A partition separates the wet cutting chamber from the operator's bay and makes half a turn at each pallet change. We need a fixed piece that closes the gap between its upright edge and the machine's side wall, against chips and coolant.

Datum: the turning axis, y toward the wall, x through the partition, heights from the floor.

- The partition is 64 mm thick, centred on x = 0, and its edge stands at y = 727. A header over it, 82 mm thick and just as long, turns too.
- Work of Ø630, centred 410 mm from the axis, turns with it and needs 5 mm of room.
- The wall is 2 mm mild steel, painted after assembly. Its inner face is at y = 848. Its top flange turns inward, its underside at 2,096 mm, with a 2 mm inside bend.
- Below, a chip pan rises from 991 mm at y = 730 to 1,044 mm at the wall.

It carries only splash. Each machine takes one on either side, 600 a year.

The jamb has to come close to a turning partition without touching it or the work. The work sweeps 410 + 315 = 725 mm, so the jamb starts at y = 730. The header's corners sweep √(727² + 41²) = 728.2 mm and pass with 1.8 mm to spare.

It is an angle of 2 mm DC01 sheet, laser-cut and bent once, which needs no tooling of its own. It is welded to the steel wall and powder coated with it.

- **Leaf:** 118 mm wide, it fills the space out to the wall, flush with one face of the partition.
- **Return:** 64 mm wide, it faces the partition's whole edge. The slot at rest is 3 mm wide and, between its rounded corners, 56 mm deep, so a chip gets straight through only within about atan(3/56) = 3° of its direction. The fold also stiffens the leaf's free edge.
- **Ends:** the foot is cut to the pan's slope and clears it by 1 mm along most of the leaf. A 4 mm corner cut at the top clears the bend of the wall's flange.

CAD program (build123d, mm):

```python
"""Partition jamb. It shuts the gap to the wall. Its return faces the partition's edge, so that only what flies almost along the slot between them gets straight through."""

import math
from build123d import *

X, Y, Z = Vector(1, 0, 0), Vector(0, 1, 0), Vector(0, 0, 1)
CUT = Mode.SUBTRACT
ROOF_Z = 2100
CHANGER_REACH = 410  # changer axis to pallet centre
WORK_D = 630
WORK_PLAY = 5
SHEET = 2  # guards; the inside bend radius is one thickness
FORK_BEAM = (30, 1035)
SKIN_X = FORK_BEAM[0] + SHEET
JAMB_PLAY = 3
PARTITION_HALF = CHANGER_REACH + WORK_D // 2 + WORK_PLAY - JAMB_PLAY
WALL_TOP = ROOF_Z - SHEET
WALL_Y = 850
PAN_EDGE, PAN_LOW, PAN_SLOPE = 300, 800, 24  # inner edge, its height, degrees


def across(axis, at):
    """The sketch plane square to an axis. Its coordinates are y, z across "x"; x, z across "y"; x, y across "z"."""
    return {"x": Plane.YZ.offset(at), "y": Plane.XZ.offset(-at), "z": Plane.XY.offset(at)}[axis]


def outline(points):
    """A face from corners (u, v) or (u, v, radius)."""
    corners = [Vector(p[0], p[1]) for p in points]
    ends, edges = [], []
    for k, (corner, point) in enumerate(zip(corners, points)):
        radius = point[2] if len(point) > 2 else 0
        back, ahead = (corners[k - 1] - corner).normalized(), (corners[(k + 1) % len(corners)] - corner).normalized()
        half = math.acos(max(-1, min(1, back.dot(ahead)))) / 2
        leg = radius / math.tan(half)
        ends.append((corner + back * leg, corner + ahead * leg))
        if radius:
            crown = corner + (back + ahead).normalized() * (radius / math.sin(half) - radius)
            edges.append(Edge.make_three_point_arc(ends[-1][0], crown, ends[-1][1]))
    edges += [Edge.make_line(ends[k - 1][1], end[0]) for k, end in enumerate(ends) if (ends[k - 1][1] - end[0]).length > 1e-5]
    return Face(Wire(edges))


def prism(axis, points, start, end, mode=Mode.ADD):
    """An outline, extruded along an axis."""
    way = {"x": X, "y": Y, "z": Z}[axis]
    return extrude(across(axis, min(start, end)) * outline(points), amount=abs(end - start), dir=way, mode=mode)


def left_of(a, b):
    way = (Vector(*b) - Vector(*a)).normalized()
    return Vector(-way.Y, way.X)


def folded(axis, path, start, end, t=SHEET):
    """Sheet bent along a path, with the metal on the path's left."""
    normals = [left_of(a, b) for a, b in zip(path, path[1:])]
    face, back = [], []
    for point, before, after in zip(path, [normals[0], *normals], [*normals, normals[-1]]):
        turn = before.cross(after).Z
        radii = (0, 0) if abs(turn) < 1e-6 else (2 * t, t) if turn > 0 else (t, 2 * t)
        inner = Vector(*point) + (before + after) * (t / (1 + before.dot(after)))
        face.append((*point, radii[0]))
        back.append((inner.X, inner.Y, radii[1]))
    prism(axis, face + back[::-1], start, end)


def pan_z(y):
    return PAN_LOW + (abs(y) - PAN_EDGE) * math.tan(math.radians(PAN_SLOPE))


edge, far = PARTITION_HALF + JAMB_PLAY, WALL_Y - SHEET
with BuildPart() as jamb:
    folded("z", [(-SKIN_X, edge), (SKIN_X, edge), (SKIN_X, far)], pan_z(edge + 12) + 1, WALL_TOP - SHEET)
    prism("x", [(edge + 12, pan_z(edge + 12) + 1), (far, pan_z(far) + 1), (far, pan_z(edge + 12) + 1)], 0, SKIN_X, CUT)
    prism("x", [(far - 4, WALL_TOP - SHEET), (far, WALL_TOP - SHEET), (far, WALL_TOP - SHEET - 4)], 0, SKIN_X, CUT)

result = jamb.part
```
